Each of a toy quadcopter's four motors pokes up through the upper shell, and this piece covers its end and two 0.9 mm leads and keeps it from working upward, against about 5 N in an upside-down crash. From the motor's axis and the body's seam, the 7 mm can ends at z 14.3 in a 9 mm seat that ends at z 14 and is cut away between z 2.5 and 11.5, from 1.3 mm on the body's side of the axis toward the rotor, the leads climb the side toward the body at 4 mm radius and arch over the can to z 15.8, and the rotor's bearing tower stands 9.9 mm away on the opposite side. The shell's opening is a half round of 6.05 mm radius with straight sides running 2.2 mm past the axis toward the rotor, its ledge has its underside at z 5.6, the propeller sweeps above z 20, and 400,000 pieces a year are fitted by hand.

Hand fitting at 400,000 a year rules out screws, so this is an ABS moulding that snaps in. It follows the opening's half round and is left open toward the rotor, where the motor's seat joins the bearing tower. The top is at z 17 with a 1.1 mm wall, which leaves room for the arch of the leads.

Slots up to z 13.2 free a leg on each side. Its barb stands 0.4 mm past the opening and catches under the ledge with 0.15 mm of play. Bending 0.4 mm over 7.75 mm strains the 1.1 mm leg by 1.5 × 1.1 × 0.4 / 7.75² = 1.1%, which ABS takes. Behind the legs the motor's seat is cut away, so they have room to spring in.

Inside, two ribs rest on the motor's seat. Two more end 0.15 mm above the can, so they stop it from creeping up without pressing on it. The skirt toward the body ends at z 5.9, and the leads pass under it.

CAD program (CadQuery, mm):

```python
"""Motor cap. Covers the motor's end and its leads. It rests on the motor's seat and keeps the motor down; two legs snap under the upper shell.

The origin lies on the rotor's shaft, at the height of the body's seam. The motor's axis is at x -9.9, and the body lies toward -x.
"""

import math
import cadquery as cq

CATCH_PLAY = 0.15
DRAFT = 1  # degrees; lets walls, ribs and slots leave the mould
MODULE = 0.3
PINION_TEETH = 10
GEAR_TEETH = 56
MOTOR_X = -MODULE * (PINION_TEETH + GEAR_TEETH) / 2
MOTOR_FACE = -5.7
CORELESS_MOTOR_D = 7  # can diameter
CORELESS_MOTOR_L = 20  # can length, without the front bearing's nose
SEAT_D = 9
SEAT_TOP = 14
CAP_R, CAP_WALL, CAP_FOOT, CAP_TOP, CAP_LIP, CAP_CATCH, CAP_BARB = 5.8, 1.1, 3.4, 17, 2, 5.6, 0.4
CAP_SLOT_X, CAP_SLOT_W, CAP_SLOT_TOP = MOTOR_X - 1.8, 1.3, 13.2


def blade(x, y, root, tip, center):
    """A rib or a blade of steel along z, x by y at its tip and drafted toward its root."""
    grow = 2 * abs(tip - root) * math.tan(math.radians(DRAFT))
    return (
        cq.Workplane("XY", origin=(*center, root))
        .rect(x + grow, y + grow)
        .workplane(offset=tip - root)
        .rect(x, y)
        .loft(ruled=True)
    )


def hood(r, lip, z):
    """The plan of a motor cap: half round toward the body, straight toward the rotor."""
    return (
        cq.Workplane("XY", origin=(0, 0, z))
        .moveTo(MOTOR_X, r)
        .threePointArc((MOTOR_X - r, 0), (MOTOR_X, -r))
        .lineTo(MOTOR_X + lip, -r)
        .lineTo(MOTOR_X + lip, r)
        .close()
        .val()
    )


def cap_body(inset, lip, foot):
    lean = math.tan(math.radians(DRAFT))
    outlines = [
        hood(CAP_R - inset + (CAP_TOP - z) * lean, lip + (CAP_TOP - z) * lean, z)
        for z in (foot, CAP_TOP - inset)
    ]
    return cq.Workplane(obj=cq.Solid.makeLoft(outlines, True))


def cap_reliefs():
    """The gap under which the leads leave, and a slot behind each leg."""
    return [
        blade(8, 16, 0, CAP_CATCH + 0.3, (CAP_SLOT_X - 4, 0)),
        blade(CAP_SLOT_W, 16, 0, CAP_SLOT_TOP, (CAP_SLOT_X, 0)),
    ]


cap = cap_body(0, CAP_LIP, CAP_FOOT).faces(">Z").edges("not >X").fillet(0.8)
for tool in (cap_body(CAP_WALL, CAP_LIP + 1, 0), *cap_reliefs()):
    cap = cap.cut(tool)

out = CAP_R + 0.25 + CAP_BARB
for side in (1, -1):
    cap = cap.union(blade(1.6, 1.4, CAP_TOP - 0.5, SEAT_TOP, (MOTOR_X + 0.3, side * SEAT_D / 2)))
    cap = cap.union(
        blade(
            1.4, 1.6, CAP_TOP - 0.5, MOTOR_FACE + CORELESS_MOTOR_L + 0.15,
            (MOTOR_X + 0.3, side * CORELESS_MOTOR_D / 2),
        )
    )
    catch = (
        cq.Workplane("YZ", origin=(MOTOR_X + 0.1, 0, 0))
        .polyline([
            (side * (CAP_R - 0.2), CAP_FOOT),
            (side * (CAP_R + 0.25), CAP_FOOT),
            (side * out, CAP_CATCH - 0.6),
            (side * out, CAP_CATCH - CATCH_PLAY),
            (side * (CAP_R - 0.2), CAP_CATCH - CATCH_PLAY),
        ])
        .close()
        .extrude(CAP_LIP - 0.2)
    )
    cap = cap.union(catch)

result = cap
```
